- Carries a 1.1 kg laser scanner between two fixed uprights and lets a fitter set its downward tilt by hand, from 0 to 30°.
- Datum: the level tilt axis, with the scanner set level.
- Uprights: inner faces 190 mm apart. An M8 clamping screw lies on the axis in each.
- In each upright an M5 screw points inward, 14 mm ahead of and 14 mm below the axis. It can serve as a stop.
- Scanner: 108 mm wide. From 58 mm above the axis upward, a box on one side reaches 80 mm from the middle. Its flat back is 22 mm behind the axis, with M6 threads ±35 mm from the middle and 12 mm above the axis.
- Nothing may cover the scanner's front.
- Shocks of 2.5 g, ice, −40 °C.
- Yearly quantity: one.

The scanner can only be held by its back, and the pivots lie at its sides. A back plate with two arms bent forward joins them and leaves the front open. One laser-cut blank of 5 mm 5052 and two bends make it.

Over its arms the cradle is 190 mm wide, so it fills the space between the uprights and the M8 screws can clamp it by friction. That leaves 36 mm on each side of the scanner's body for fingers. The arms end 30 mm above the axis, below its side box.

The tilt stops cost nothing extra. Each arm has a curved slot, 19.8 mm from the axis, in which the M5 screw rides. The slot is 5.5 mm wide, and the 0.25 mm of play at each end is worth 0.7°. Its centreline is shortened by that much at both ends, so the screw stops the cradle at 0 and 30°. The arms run 31.5 mm ahead of the axis, which leaves almost 10 mm of metal beyond the slot.

The model, in build123d:

```python
"""Scanner cradle. About the pivot: a back plate behind the scanner, and two arms between the uprights."""

import math
from build123d import *

SCANNER_STAND = 200
STAND_T = 5
SCANNER_BACK, SCANNER_AHEAD, TILT_RANGE, PLATE_SCREWS = 62, 40, (0, 30), [(u, v) for u in (-14, 14) for v in (-14, 14)]
Y = Vector(0, 1, 0)
ADD = Mode.ADD
CUT = Mode.SUBTRACT
BOTH = (1, -1)


def polar(radius, angle):
    return radius * math.cos(math.radians(angle)), radius * math.sin(math.radians(angle))


def oblong(u0, u1, v0, v1, radius=0):
    return [(u0, v0, radius), (u1, v0, radius), (u1, v1, radius), (u0, v1, radius)]


def polygon(corners):
    """A face through corners (u, v) or (u, v, radius)."""
    if sum(a[0] * b[1] - a[1] * b[0] for a, b in zip(corners, [*corners[1:], corners[0]])) < 0:
        corners = corners[::-1]
    points, runs, edges = [Vector(c[0], c[1]) for c in corners], [], []
    for k, corner in enumerate(corners):
        p, radius = points[k], corner[2] if len(corner) > 2 else 0
        back, on = (points[k - 1] - p).normalized(), (points[(k + 1) % len(points)] - p).normalized()
        half = math.radians(back.get_angle(on)) / 2
        middle = p + (back + on).normalized() * (radius / math.sin(half) - radius) if radius else None
        runs.append((p + back * (radius / math.tan(half)), middle, p + on * (radius / math.tan(half))))
    for (start, middle, end), after in zip(runs, [*runs[1:], runs[0]]):
        if middle is not None:
            edges.append(Edge.make_three_point_arc(start, middle, end))
        if (after[0] - end).length > 1e-6:
            edges.append(Edge.make_line(end, after[0]))
    return Face(Wire(edges))


def sketch(plane, outline=None, holes=(), windows=()):
    """An outline (corners, or a diameter) less its holes (u, v, diameter) and windows."""
    with BuildSketch(plane) as drawn:
        if isinstance(outline, (int, float)):
            Circle(outline / 2)
        else:
            add(polygon(outline))
        for window in windows:
            add(polygon(window), mode=CUT)
        for u, v, d in holes:
            with Locations((u, v)):
                Circle(d / 2, mode=CUT)
    return drawn.sketch


def prism(axis, low, high, outline, holes=(), windows=(), mode=ADD):
    """Extrudes an outline from low to high. Its u, v are y, z along "x"; x, z along "y"; x, y along "z"."""
    plane = {"x": Plane.YZ.offset(low), "y": Plane.XZ.offset(-high), "z": Plane.XY.offset(low)}[axis]
    extrude(sketch(plane, outline, holes, windows), high - low, dir=plane.z_dir, mode=mode)


def rounds(axis, low, high, d, spots=((0, 0),), mode=ADD):
    """Cylinders along an axis, one at each spot."""
    plane = {"x": Plane.YZ.offset(low), "y": Plane.XZ.offset(-high), "z": Plane.XY.offset(low)}[axis]
    with BuildSketch(plane) as drawn:
        with Locations(*spots):
            Circle(d / 2)
    extrude(drawn.sketch, high - low, dir=plane.z_dir, mode=mode)


def drill(axis, low, high, d, spots=((0, 0),)):
    rounds(axis, low, high, d, spots, CUT)


def flange(start, end, up, thickness, *legs):
    """Bends a flange off a sheet's edge. start, end: the edge on the face toward up, with the sheet on its left.
    legs: (angle, straight length) for each bend; a positive angle folds toward up. The inside radius is 1.5 x thickness."""
    start, end, up = Vector(start), Vector(end), Vector(up)
    along = (end - start).normalized()
    out, radius = along.cross(up), 1.5 * thickness
    faces, p, heading = [[], []], start, 0.0
    ahead = lambda a: out * math.cos(a) + up * math.sin(a)
    above = lambda a: up * math.cos(a) - out * math.sin(a)
    for angle, length in legs:
        sweep_by, reach = math.radians(angle), radius if angle > 0 else -radius - thickness
        centre = p + above(heading) * reach
        for edges, depth in zip(faces, (0, thickness)):
            arc = [centre - above(heading + sweep_by * f) * (reach + depth) for f in (0, 0.5, 1)]
            edges += [Edge.make_three_point_arc(*arc), Edge.make_line(arc[2], arc[2] + ahead(heading + sweep_by) * length)]
        heading += sweep_by
        p = centre - above(heading) * reach + ahead(heading) * length
    ends = [Edge.make_line(start, start - up * thickness), Edge.make_line(p, p - above(heading) * thickness)]
    extrude(Face(Wire([*faces[0], *faces[1], *ends])), (end - start).length, dir=along)


flat, back, (y, z) = SCANNER_STAND / 2 - 3.5 * STAND_T, SCANNER_BACK - SCANNER_AHEAD, PLATE_SCREWS[0]
radius, start, (low, high) = math.hypot(y, z), math.degrees(math.atan2(z, y)), TILT_RANGE
with BuildPart() as part:
    prism("y", back, back + STAND_T, oblong(-flat, flat, -30, 30), [(way * 35, 12, 6.6) for way in BOTH])
    flange((flat, back, -30), (flat, back, 30), -Y, STAND_T, (90, back + 24))
    flange((-flat, back, 30), (-flat, back, -30), -Y, STAND_T, (90, back + 24))
    drill("x", -SCANNER_STAND, SCANNER_STAND, 8.2)
    with BuildSketch(Plane.YZ):  # the stop screw's slot
        SlotArc(Edge.make_three_point_arc(*(polar(radius, start - tilt) for tilt in (low + 0.7, (low + high) / 2, high - 0.7))), 5.5)
    extrude(amount=SCANNER_STAND, both=True, mode=CUT)

result = part.part
```
